- Takes the torque of a small servo motor to the first wheel of its gear train.
- Motor: knurled shaft, 1.5 mm, ending 4.0 mm above the motor's front face. The nose round it is 1 mm high.
- Wheel: 50 teeth, module 0.3, 20 degrees, profile shift −0.4, 1.2 mm wide, from 2.15 to 3.35 mm above the same face. Its axis is 9 mm from the motor's.
- The mesh needs 0.05 mm of backlash.
- Motor and pinion go in together through a 5.02 mm hole.
- 8.7 mN m at stall, 19,000 rpm running free, frequent reversals, greased.
- 10,000 a year.

A 9 mm centre distance and a 50-tooth wheel of module 0.3 leave ten teeth for the pinion. The tooth force is only 8.7 / 1.5 = 5.8 N, so free-cutting brass is enough. It is turned from rod and hobbed.

Ten teeth would be undercut without a profile shift. A shift of +0.4 nearly removes that, and matches the wheel's −0.4, so the centres stay standard. It also lifts the root to 2.49 mm, which leaves 0.52 mm of brass over the bore. The tips are 3.84 mm across and pass the 5.02 mm hole.

The bore is 1.45 mm, so the knurl of the 1.5 mm shaft cuts into it and carries the torque. The length is 2.4 mm, twice the wheel's width. With its top flush with the shaft's end, the pinion covers the wheel with room on both sides and keeps 0.6 mm off the motor's nose.

The model, in CadQuery:

```python
"""Motor pinion; z = 0 is its lower end, 1.6 mm above the motor's front face."""

import math
import cadquery as cq

MESH_1 = (0.3, 10, 50, 0.4, 0.05)
PRESSURE_ANGLE, EDGE = 20, 0.1
MOTOR_PINION_H = 2.4
MOTOR_PINION_BORE = 1.45


def polar(radius, degrees):
    return radius * math.cos(math.radians(degrees)), radius * math.sin(math.radians(degrees))


def pinion(mesh):
    """Module, teeth and shift of a mesh's pinion, and its half of the backlash."""
    return mesh[0], mesh[1], mesh[3], mesh[4] / 2


def tip_d(module, teeth, shift):
    return module * (teeth + 2 + 2 * shift)


def toothed(module, teeth, shift, thinning):
    """Involute spur outline with a tooth on +x."""
    alpha = math.radians(PRESSURE_ANGLE)
    base, root = module * teeth / 2 * math.cos(alpha), module * (teeth / 2 - 1.25 + shift)
    tip, foot = tip_d(module, teeth, shift) / 2, max(base, root)

    def half(radius):
        roll = math.acos(min(base / radius, 1))
        at_pitch = (math.pi / 2 + 2 * shift * math.tan(alpha) - thinning / module) / teeth
        return math.degrees(at_pitch + math.tan(alpha) - alpha - math.tan(roll) + roll)

    flank = [foot + (tip - foot) * (k / 4) ** 1.5 for k in range(5)]
    outline = cq.Workplane("XY").moveTo(*polar(root, -half(root)))
    for k in range(teeth):
        turn = 360 * k / teeth
        rising = [polar(r, turn - half(r)) for r in flank]
        falling = [polar(r, turn + half(r)) for r in reversed(flank)]
        outline = (
            outline.lineTo(*rising[0])
            .spline(rising[1:], includeCurrent=True)
            .threePointArc(polar(tip, turn), falling[0])
            .spline(falling[1:], includeCurrent=True)
            .lineTo(*polar(root, turn + half(root)))
            .threePointArc(
                polar(root, turn + 180 / teeth),
                polar(root, turn + 360 / teeth - half(root)),
            )
        )
    return outline.close()


def bore(d, z0, z1, edge=EDGE):
    """Cutter for a through bore with both mouths chamfered."""
    r = d / 2
    return (
        cq.Workplane("XZ")
        .polyline([(0, z0), (r + edge, z0), (r, z0 + edge), (r, z1 - edge), (r + edge, z1), (0, z1)])
        .close()
        .revolve(360, (0, 0, 0), (0, 1, 0))
    )


gear = toothed(*pinion(MESH_1)).extrude(MOTOR_PINION_H)
result = gear.cut(bore(MOTOR_PINION_BORE, 0, MOTOR_PINION_H))
```
